At the driven end of a motorised slide, one plate has to take the ball screw's thrust and hold the motor that turns it by belt. From the slide's back and centreline, the screw's axis is at height 34 and the motor's is at the same height, 120 mm to one side, with the motor lying back beside the slide. The motor has two M5 threads, 44 mm apart. The screw's bearing is 32 mm outside and 15.9 mm wide; thrust reaches 3 kN either way. Four M6 screws enter the slide's body at heights 14 and 42, 69 mm to each side. An M6 buffer stud sits at height 45, 40 mm out on the side away from the motor. A cover strip 102 mm wide, with its underside at height 57, overlaps by 11.5 mm and takes two M4 screws, 25 mm to each side and 6 mm past the slide's end. The belt's cover takes two M4 screws at height 34, 88 mm out on the motor's side and 60 mm out on the other. Loads pass at height 75. Two per machine, 80 a year.

Thrust decides the section. The bearing drops into a 32 mm seat from the outer face, 15.7 mm deep, so it stands 0.2 mm proud under a screwed ring. That leaves a 4.3 mm shoulder in a 20 mm plate. At 3 kN its shear is 3000/(π × 32 × 4.3) = 7 N/mm². Thrust the other way goes to the ring through four M4 screws on a 42 mm circle. In a seat of the full 15.9 mm the ring would not surely clamp: a bearing may be 0.12 mm narrower than its nominal width, and the ring would then land on the plate and leave it loose. At 15.7 mm even the narrowest bearing stands 0.08 mm proud, and the depth is held to ±0.05 mm, so that at least 0.03 mm always remains.

The plate runs on past the slide to 165 mm from the centreline, and so carries screw and motor in one piece. The belt's centre distance needs an adjustment: round 5.5 mm holes would let the motor's M5 screws move only 0.25 mm either way, and the belt's own length tolerance can use that up. Both holes are therefore slots 5.5 mm wide and 8.5 mm long, along the line between the two axes, so that the motor can be drawn out by up to 1.75 mm to tension the belt. A washer under each screw's head bridges the slot. The corners at the motor's end are rounded to 28 mm, and two M4 threads hold the belt's cover.

As the cover strip needs a seat, a 12 mm step is cut at height 57; the rest stands at 68 mm, under the passing load. Cut along the plate's whole length, the step would break 1.75 mm into the motor's upper screw slot, whose edge reaches height 58.75. It therefore ends 75 mm from the centreline on the motor's side, with a 5 mm corner radius for the cutter; the strip reaches only 51 mm. The material is aluminium 6061, milled from plate: outline, step and most holes from the inner face, the bearing's seat and its ring's threads from the outer, the cover strip's threads from above.

The part in CadQuery (millimetres):

```python
"""Drive end; x is the height from the slide's back, y the distance from its centreline, with the motor toward -y."""

import math
import cadquery as cq

BOTH = (-1, 1)
PITCH = {3: 0.5, 4: 0.7, 5: 0.8, 6: 1, 8: 1.25, 10: 1.5, 12: 1.75, 16: 2, 20: 2.5}
CLEAR = {3: 3.4, 4: 4.5, 5: 5.5, 6: 6.6, 8: 9, 10: 11, 12: 13.5, 16: 17.5}
SLIDE_W = 150
SLIDE_WALL = 12
SLIDE_END_T = 20
RUNNER_TOP = 56
SLIDE_COVER_STEP = 12
SLIDE_COVER_SCREW_Y = 25
SLIDE_COVER_X = RUNNER_TOP + 1
BUFFER_AT = (45, 40)
SLIDE_AXIS = 34
THRUST_BEARING = (12, 32, 15.9)
THRUST_PROUD = 0.2  # the bearing may be 0.12 narrower, and must still meet its ring; seat depth held to 0.05 either way
THRUST_SHOULDER_D = 26
RETAINER_PCD = 42
SLIDE_END_SCREWS = [(x, y * (SLIDE_W - SLIDE_WALL) / 2) for x in (14, 42) for y in BOTH]
SLIDE_END_H, DRIVE_END_Y, SLIDE_MOTOR_Y, SLIDE_MOTOR_SCREWS, SHAFT_HOLE_D = 68, (-165, 80), -120, 44, 22
COVER_SCREW_Y = (-88, 60)
SLIDE_MOTOR_SLOT = 3  # between the slot's end centres; the motor is drawn out to tension the belt


def polar(radius, angle):
    return radius * math.cos(math.radians(angle)), radius * math.sin(math.radians(angle))


def bolt_circle(pcd, count):
    return [polar(pcd / 2, 360 * (k + 0.5) / count) for k in range(count)]


def tapped(d, workplane, points, depth):
    """Blind threads, drilled three pitches deeper."""
    drill = round(d - PITCH[d] + 0.01, 1)
    bottom = depth + 3 * PITCH[d]
    thread = (
        cq.Workplane("XZ")
        .polyline([
            (0, 0),
            (d / 2, 0),
            (d / 2, -depth),
            (drill / 2, -depth),
            (drill / 2, -bottom),
            (0, -bottom - 0.3 * drill),
        ])
        .close()
        .revolve(360, (0, 0, 0), (0, 1, 0))
        .val()
    )
    return workplane.pushPoints(points).eachpoint(lambda loc: thread.moved(loc), True)


THRUST_SEAT = THRUST_BEARING[1]
RETAINER_SCREWS = bolt_circle(RETAINER_PCD, 4)
SLIDE_COVER_SCREWS = [(s * SLIDE_COVER_SCREW_Y, SLIDE_COVER_STEP / 2) for s in BOTH]
SLIDE_MOTOR_BOLTS = [(SLIDE_AXIS + s * SLIDE_MOTOR_SCREWS / 2, SLIDE_MOTOR_Y) for s in BOTH]
COVER_SCREWS = [(SLIDE_AXIS, y) for y in COVER_SCREW_Y]

cover_step = cq.Workplane("XY", origin=(SLIDE_COVER_X, -SLIDE_W / 2, 0)).box(
    SLIDE_END_H - SLIDE_COVER_X, DRIVE_END_Y[1] + SLIDE_W / 2, SLIDE_COVER_STEP, centered=False
)  # stops short of the motor

part = (
    cq.Workplane("XY", origin=(0, DRIVE_END_Y[0], 0))
    .box(SLIDE_END_H, DRIVE_END_Y[1] - DRIVE_END_Y[0], SLIDE_END_T, centered=False)
    .edges("|Z").edges("<Y").fillet(28)
    .edges("|Z").edges(">Y").fillet(8)
    .cut(cover_step)
    .edges("|Z")
    .edges(cq.selectors.NearestToPointSelector((SLIDE_COVER_X, -SLIDE_W / 2, SLIDE_COVER_STEP / 2)))
    .fillet(5)  # the cutter's radius at the step's end
)

part = (
    part.faces(">Z").workplane(origin=(0, 0, 0))
    .pushPoints([BUFFER_AT]).hole(6)
    .faces(">Z").workplane(origin=(0, 0, 0))
    .pushPoints(SLIDE_END_SCREWS).hole(CLEAR[6])
    .faces(">Z").workplane(origin=(0, 0, 0))
    .pushPoints([(SLIDE_AXIS, 0)])
    .cboreHole(THRUST_SHOULDER_D, THRUST_SEAT, THRUST_BEARING[2] - THRUST_PROUD)
    .faces(">Z").workplane(origin=(0, 0, 0))
    .pushPoints([(SLIDE_AXIS, SLIDE_MOTOR_Y)]).hole(SHAFT_HOLE_D)
    .faces(">Z").workplane(origin=(0, 0, 0))
    .pushPoints(SLIDE_MOTOR_BOLTS).slot2D(SLIDE_MOTOR_SLOT + CLEAR[5], CLEAR[5], 90).cutThruAll()
    .faces(">Z").workplane(origin=(0, 0, 0))
    .pushPoints(COVER_SCREWS).hole(4)
)

part = part.cut(tapped(4, cq.Workplane("YZ", origin=(SLIDE_COVER_X, 0, 0)), SLIDE_COVER_SCREWS, 8))
part = part.cut(tapped(4, cq.Workplane("XY", origin=(SLIDE_AXIS, 0, SLIDE_END_T)), RETAINER_SCREWS, 8))

result = part
```
